This sheet belongs to the ring that closes the magnetic circuit behind a motor's twelve teeth. The wound teeth are finished first, as a star, and the ring then slides over them along the axis.

All sizes are from the motor axis:

- Twelve teeth at 30°, each 9.2 mm wide, ending square at 49.7 mm radius.
- Each tooth carries a dovetail there: neck 4.6 mm, flaring 15° a side, 1.8 mm high.
- Flat coil cheeks lie at 49.64 mm, 12.75 mm to either side.
- The stack is 100 mm long and sits in an aluminium frame bored 112 mm, fitted hot.
- It passes 30 N m peak to the frame and must also hold at 120 °C, where the frame has grown away from it.
- Flux alternates at up to 250 Hz.
- A fixture must be able to set the stack's angle from outside.
- 200 sheets a motor, 1.2 million a year.

Alternating flux asks for thin insulated sheet: 0.5 mm M400-50A, stamped, since 1.2 million a year repays a progressive die.

Each tooth's flux splits in two, so the ring needs half a tooth's width, 4.6 mm. Between the teeth it has that: 56.05 − 51.45 mm. Inside, twelve straight sides meet the square tooth ends and pass the coil cheeks by 0.06 mm. The dovetail seats are 0.05 mm larger than the dovetails, so the stack slides on.

The outside is 112.09 mm, a shrink fit of 0.09 mm. Aluminium outgrows steel by about 11×10⁻⁶ per kelvin, so the grip is gone after 0.09 / (112 × 11×10⁻⁶) = 73 K. Twelve flats, 0.15 mm deep, therefore leave room for epoxy behind the teeth. Each is 8.2 mm wide, together 9,800 mm² over the stack. Peak torque puts 30 / 0.056 = 536 N on them, or 0.055 N/mm².

The same flats set the stack's angle in its fixture.

The part in build123d (millimetres):

```python
"""Yoke lamination."""

import math
from build123d import *

LAMINATION_T = 0.5
STATOR_D = 112
SHRINK = 0.09
GLUE_FLAT = 0.15  # a flat behind each tooth holds the epoxy that bonds the yoke to the frame at every temperature; the flats also clock the core in its fixture
TEETH = 12
YOKE_R = 49.7
TOOTH_CORNER = 0.3
YOKE_CORNER = 0.8
DOVETAIL_NECK, DOVETAIL_ANGLE, DOVETAIL_H, DOVETAIL_PLAY = 4.6, 15, 1.8, 0.05


def polar(radius, angle):
    return radius * math.cos(math.radians(angle)), radius * math.sin(math.radians(angle))


def circle_of(pcd, count, start=0):
    return [polar(pcd / 2, start + 360 * k / count) for k in range(count)]


def mirrored(half):
    return [*half, *[(p[0], -p[1], *p[2:]) for p in half[::-1] if abs(p[1]) > 1e-6]]


def slope(length, angle):
    return length * math.tan(math.radians(angle))


HALF_PITCH = 180 / TEETH


def from_slot(radial, across):
    """A place in the slot that precedes a tooth, seen from that tooth."""
    a = math.radians(HALF_PITCH)
    return radial * math.cos(a) + across * math.sin(a), across * math.cos(a) - radial * math.sin(a)


def rounded_outline(points):
    """A face from (x, y) points; a third number rounds that corner."""
    with BuildSketch() as outline:
        Polygon(*[p[:2] for p in points], align=None)
        for p in points:
            if len(p) == 3:
                fillet(outline.vertices().sort_by_distance((p[0], p[1], 0))[0], p[2])
    return outline.sketch


SLOT_END = YOKE_R / math.cos(math.radians(HALF_PITCH))


def dovetail(play):
    neck, high = (DOVETAIL_NECK + play) / 2, DOVETAIL_H + play
    return [(YOKE_R, -neck, TOOTH_CORNER), (YOKE_R + high, -neck - slope(high, DOVETAIL_ANGLE), TOOTH_CORNER)]


r = (STATOR_D + SHRINK) / 2
seat = rounded_outline(mirrored([(0, 0), from_slot(SLOT_END, 0), *dovetail(DOVETAIL_PLAY)]))
with BuildPart() as lamination:
    with BuildSketch() as ring:
        Circle(r)
        RegularPolygon(r - GLUE_FLAT, TEETH, major_radius=False, rotation=HALF_PITCH, mode=Mode.INTERSECT)
        with PolarLocations(0, TEETH):
            add(seat, mode=Mode.SUBTRACT)
        fillet([ring.vertices().sort_by_distance((*p, 0))[0] for p in circle_of(2 * SLOT_END, TEETH, HALF_PITCH)], YOKE_CORNER)
    extrude(amount=LAMINATION_T)

result = lamination.part
```
